The wand of a hand blender has a straight middle between two flared stainless pieces, whose 22 mm necks, of 0.76 mm sheet, face each other 109 mm apart and are to be joined to it without a visible seam. Inside each end it must grip a bearing holder with a land of 19.34 mm js7, which enters 9.5 mm and has to stay in by its fit alone. A 6 mm shaft spins in the two holders at 13,000 rpm, and 40 N sideways at the wand's foot, 185 mm below the upper joint, bends that joint with 7.4 N m. The wand goes into food near boiling and is washed in water; 150,000 a year.

Stock stainless 304 tube, 22 x 1.5 mm, matches the necks outside and welds to their steel. It is sawn and its ends are turned and bored, and the middle stays as bought.

Each end has a pilot, 20.4 mm across and 1.5 mm long, that slips into the 20.48 mm neck and centres it. The neck then butts on a shoulder 0.8 mm high, so the laser weld can be polished flush. At the upper weld, 7,400 N mm on the neck's 260 mm³ is 28 MPa, far below yield.

The bearing seats are 19.3 mm JS7. With the 19.34 mm land that is 0.019 to 0.061 mm of interference. The bore opens to 19.5 mm at the mouth, and the true seat starts 1.5 mm inside the weld line. The mouth leads the holder in and keeps the seat clear of the weld.

The part in CadQuery (millimetres):

```python
"""Tube."""

import cadquery as cq

TUBE_L = 109
TUBE_D = 22
TUBE_WALL = 1.5
NECK_PILOT_D = 20.4
NECK_PILOT_L = 1.5
SEAT_D = 19.3
SEAT_L = 10.5
SEAT_MOUTH_D, SEAT_MOUTH_L = 19.5, 3  # leads the holder in, and keeps its seat clear of the weld


end = [(TUBE_D / 2 - TUBE_WALL, SEAT_L), (SEAT_D / 2, SEAT_L), (SEAT_D / 2, SEAT_MOUTH_L - NECK_PILOT_L), (SEAT_MOUTH_D / 2, -NECK_PILOT_L),
       (NECK_PILOT_D / 2, -NECK_PILOT_L), (NECK_PILOT_D / 2, 0), (TUBE_D / 2, 0)]

result = (
    cq.Workplane("XZ")
    .polyline(end + [(r, TUBE_L - z) for r, z in end[::-1]])
    .close()
    .revolve(360, (0, 0, 0), (0, 1, 0))
)
```
